Please design the inner wall of the right-hand foot housing on a walking pool cleaner; 60,000 a year. The housing is an open ABS box. The plate closes it for good, without glue, once the feet are in.

Positions are (y to the tail, z above the floor); "out" is distance from the centre plane.

- **Rim**, 73 out, 0.35 mm inside an outline with corners (−121, 42.6), (−122, 7), (62, 7), (100, 13), (122, 18), (122, 42), (68, 47.5), (−28, 51.5), rounded to 8, 6, 30, 20, 10, 11, 200 and 200 mm in turn. The hollow starts 2.7 mm inside the same outline.
- **Cells:** 3 mm cross walls at y −68.5, 55.5 and 111.5 reach the rim. They part the front foot's bay, a middle cell, the rear foot's bay and a tail cell. The bays are open to the floor, the front one at the nose too, and the middle cell has windows in its outer wall; the tail cell is closed. The rear foot's stop, a wall at y 68 to 71, runs from z 40 to the top wall and reaches the rim.
- **Axle boss:** 18 mm square at (−23, 36), passes through to 70 out.
- **Feet:** 6.4 mm trunnions at (−112, 30) and (68, 30); barrels start 2.2 mm beyond the rim, with a 13 mm bore round the trunnion down to a shoulder 6.3 mm beyond it.
- **Foot springs:** 7 mm across, centred 89.5 out, leaning 15° to the tail, with upper ends at (−88.6, 33.4) and (91.4, 33.4). Each bears on a seat in the housing, whose web reaches the top wall and the rim. The plate must keep the springs from slipping off towards the chassis.
- **Chassis wall:** 66 out. A bush flange 28 mm across surrounds the axle there. The housing rocks 3° each way past the wall, and suction under the cleaner must not leak up through the gap.

A blocked foot puts up to 60 N on each trunnion hole. It works under water, so trapped air must escape.

The housing is ABS and has to close without glue, so the plate is ABS too and is welded on. It is 3 mm thick, from 70 to 73 out, and its edge is flush with the rim. A tongue along the middle cell places it for welding. The weld is ultrasonic, and two flat faces would melt unevenly, so a ridge 0.3 mm high and 0.6 mm wide runs along the middle of the rim and melts first. It leaves out the mouths of the bays, where there is no rim.

A hole through 3 mm alone would be a short bearing. Bosses reach 6 mm further, into the barrels' bores, so each trunnion has 9 mm: 60 N on 6.4 × 9 mm is 1.0 MPa. The holes are 6.7 mm on the chassis side and widen slightly into the housing.

Two lips, 2.4 mm thick, run from beside the bush flange towards the nose and the tail. They stop 0.8 mm from the chassis wall, which throttles the leak and still lets the housing rock.

Beside the upper end of each foot spring a rib, 4 × 2.3 mm, reaches to 85.7 out. It stops 0.3 mm short of the spring and keeps it on its seat.

An 18.6 mm square opening clears the axle boss. Eight 3 mm holes let the air out. With one each for the middle cell and the rear foot's bay, the pockets behind both foot springs and the tail cell would keep about 16 cm³ of air, and nearly 3 cm³ would stay in front of the front spring's web and the rear foot's stop. So each of these has a hole near its top, and the tail cell has a second one, low down, that lets water in. The middle cell's hole lies in a gap in the tongue; below the tongue it would leave 6 cm³ above it. What stays above the holes is about 0.4 cm³ in the front foot's bay, 0.4 in the middle cell, 0.6 in the rear foot's bay and 0.1 in the tail cell, 1.5 cm³ in all. The five holes into the bays lead past the lips: they add 35 mm² to the lips' gap of 169 × 0.8 = 135 mm², about a quarter more leak.

The model, in build123d:

```python
"""Right pod plate, the inner wall of the foot housing. x runs to the tail, y up from the floor, z outward from the centre plane."""

from math import atan2, cos, degrees, hypot, radians, sin, tan
from build123d import *

DRAFT, LEAST_DRAFT = 0.6, 0.55
PLAY = 0.3
AIR_HOLE = 3  # diameter of the holes that let air out
AXLE_Y, AXLE_Z = -23, 36
CHASSIS_HALF = 66
BUSH_FLANGE = 28
POD_IN, POD_OUT, POD_WALL, SOLE_Z = 70, 109, 3, 7
POD_SIDE = [(-121, 42.6, 8), (-122, SOLE_Z, 6), (62, SOLE_Z, 30), (100, 13, 20), (122, 18, 10),
            (122, 42, 11), (68, 47.5, 200), (-28, 51.5, 200)]
FEET_Y = (-112, 68)
FOOT_Z = 30
TRUNNION_D = 6.5
TRUNNION_BOSS, TRUNNION_REACH = 10.8, 6  # the bearings of a foot reach into its barrel
FOOT_X = (POD_IN + POD_OUT) / 2
SEAT, SEAT_ANGLE = (19, -13), 75  # the foot spring's seat, from the pivot
FOOT_SPRING_D = 7
FOOT_FITTED = 17
POD_BOSS = 18
POD_LIPS = [(-95, 18), (100, 20)]
# an air hole high in each pocket of the housing; the last one lets water into the tail cell
POD_VENTS = [(-92, 40.5), (-74, 42), (-8, 46.2), (62, 43), (80, 41.5), (99, 39.5), (115, 37), (115, 22)]
RIDGE_H, RIDGE_W, RIM_MIDDLE = 0.3, 0.6, 1.5  # the weld's ridge, and how far inside the outline it runs
UP = Vector(0, 0, 1)


def polar(r, angle, centre=(0, 0)):
    return centre[0] + r * cos(radians(angle)), centre[1] + r * sin(radians(angle))


def turned(point, angle, centre=(0, 0)):
    return polar(hypot(*point), degrees(atan2(point[1], point[0])) + angle, centre)


def bearing_of(a, b):
    return degrees(atan2(b[1] - a[1], b[0] - a[0]))


def box(x0, x1, y0, y1, r=0):
    return [(x0, y0, r), (x1, y0, r), (x1, y1, r), (x0, y1, r)]


def square(flats, r, centre=(0, 0)):
    return box(centre[0] - flats / 2, centre[0] + flats / 2, centre[1] - flats / 2, centre[1] + flats / 2, r)


def strip(a, b, width):
    way = bearing_of(a, b)
    return [polar(width / 2, way + side, end) for end, side in ((a, -90), (b, -90), (b, 90), (a, 90))]


def outline(corners, inset=0):
    """Sketch of a polygon; a corner is (x, y) or (x, y, radius)."""
    corners = [(Vector(c[0], c[1]), c[2] if len(c) > 2 else 0) for c in corners]
    if sum(a.cross(b).Z for (a, _), (b, _) in zip(corners, corners[1:] + corners[:1])) < 0:
        corners.reverse()
    arcs = []
    for k, (point, radius) in enumerate(corners):
        come, go = (point - corners[k - 1][0]).normalized(), (corners[(k + 1) % len(corners)][0] - point).normalized()
        bend = atan2(come.cross(go).Z, come.dot(go))
        inward = UP.cross(come + go).normalized()
        point += inward * (inset / cos(bend / 2))
        hand = 1 if bend > 0 else -1
        radius = max(radius - hand * inset, 0) if radius else 0
        reach = radius * abs(tan(bend / 2))
        arcs.append((point - come * reach, point + inward * (hand * radius * (1 / cos(bend / 2) - 1)), point + go * reach))
    edges = []
    for arc, following in zip(arcs, arcs[1:] + arcs[:1]):
        if (arc[0] - arc[2]).length > 1e-6:
            edges.append(Edge.make_three_point_arc(*arc))
        edges.append(Edge.make_line(arc[2], following[0]))
    return Face(Wire(edges))


def prism(corners, z0, z1, inset=0, draft=DRAFT):
    """The outline at z0, extruded to z1 and narrowing by the draft."""
    sketch, rise = outline(corners, inset), UP * abs(z1 - z0)
    solid = Solid.extrude_taper(sketch, rise, draft) if draft else Solid.extrude(sketch, rise)
    return Pos(0, 0, z0) * (solid if z1 > z0 else solid.mirror(Plane.XY))


def taper(spot, d, root, tip, draft=DRAFT):
    """A round of diameter d at its tip that widens to its root by the draft."""
    plane, height = Plane((spot[0], spot[1], root), x_dir=(1, 0, 0), z_dir=(0, 0, tip - root)), abs(tip - root)
    return Solid.make_cone(d / 2 + height * tan(radians(draft)), d / 2, height, plane) if draft else Solid.make_cylinder(d / 2, height, plane)


def feature(solids, within, mode):
    add((Compound(solids) & within).solids() if within else solids, mode=mode)


def pad(corners, root, tip, inset=0, draft=DRAFT, within=None):
    feature([prism(corners, root, tip, inset, draft)], within, Mode.ADD)


def pocket(corners, mouth, floor, inset=0, draft=DRAFT, within=None):
    feature([prism(corners, mouth, floor, inset, draft)], within, Mode.SUBTRACT)


def boss(spots, d, root, tip, draft=DRAFT, within=None):
    feature([taper(spot, d, root, tip, draft) for spot in spots], within, Mode.ADD)


def hole(spots, d, mouth, floor, draft=0):
    feature([taper(spot, d, mouth, floor, draft) for spot in spots], None, Mode.SUBTRACT)


POD_RIM = POD_IN + POD_WALL
PIVOTS = [(y, FOOT_Z) for y in FEET_Y]
POD_AXLE = [(AXLE_Y, AXLE_Z)]
SPRING_TOP = polar(FOOT_FITTED, SEAT_ANGLE, SEAT)


def at_pivot(points, pivot, angle=0):
    return [turned(p, angle, pivot) for p in points]


def foot_bearings(outside, inside):
    """A boss on the wall for each trunnion."""
    end = inside + TRUNNION_REACH * (1 if inside > outside else -1)
    boss(PIVOTS, TRUNNION_BOSS, inside, end)
    hole(PIVOTS, TRUNNION_D + 0.2, end, outside, LEAST_DRAFT)


front, rear = PIVOTS
with BuildPart() as plate:
    pad(POD_SIDE, POD_RIM, POD_IN, inset=0.35)
    # a ridge along the middle of the housing's rim melts in the weld; the mouths of the bays have no rim
    pad(POD_SIDE, POD_RIM, POD_RIM + RIDGE_H, inset=RIM_MIDDLE - RIDGE_W / 2, draft=42)
    pocket(POD_SIDE, POD_RIM + RIDGE_H, POD_RIM, inset=RIM_MIDDLE + 0.03, draft=42)
    for mouth in (box(-130, front[0] + 0.3, 0, 55), box(-130, front[0] + 42.2, 0, 30), box(rear[0] - 11, rear[0] + 42, 0, 30)):
        pocket(mouth, POD_RIM + 1, POD_RIM, draft=0)
    # a tongue along the middle cell locates it for welding
    cell = box(front[0] + 45.2, rear[0] - 14.2, 0, 55)
    pad(POD_SIDE, POD_RIM, POD_RIM + 2.5, inset=2.9, within=prism(cell, POD_RIM, POD_RIM + 3))
    pocket(POD_SIDE, POD_RIM + 2.5, POD_RIM, inset=4.7, within=prism(cell, POD_RIM, POD_RIM + 3, 1.8, 0))
    pocket(square(AIR_HOLE + 1.4, 0, POD_VENTS[2]), POD_RIM + 3, POD_RIM)  # a gap in the tongue for the middle cell's air hole
    pocket(square(POD_BOSS, 5.5, POD_AXLE[0]), POD_RIM + 3, POD_IN, inset=-0.35)
    # a lip each side of the bush closes the gap to the chassis against the suction, and holes let the air out
    for end in POD_LIPS:
        pad(strip(polar(BUSH_FLANGE / 2 + 0.8, bearing_of(POD_AXLE[0], end), POD_AXLE[0]), end, 2.4), POD_IN, CHASSIS_HALF + 0.8)
    hole(POD_VENTS, AIR_HOLE, POD_IN, POD_RIM, DRAFT)
    for pivot in PIVOTS:
        pad(at_pivot(strip(polar(-2.6, SEAT_ANGLE, SPRING_TOP), polar(-0.3, SEAT_ANGLE, SPRING_TOP), 4), pivot), POD_RIM,
            FOOT_X - FOOT_SPRING_D / 2 - PLAY)
    foot_bearings(POD_IN, POD_RIM)

result = plate.part
```
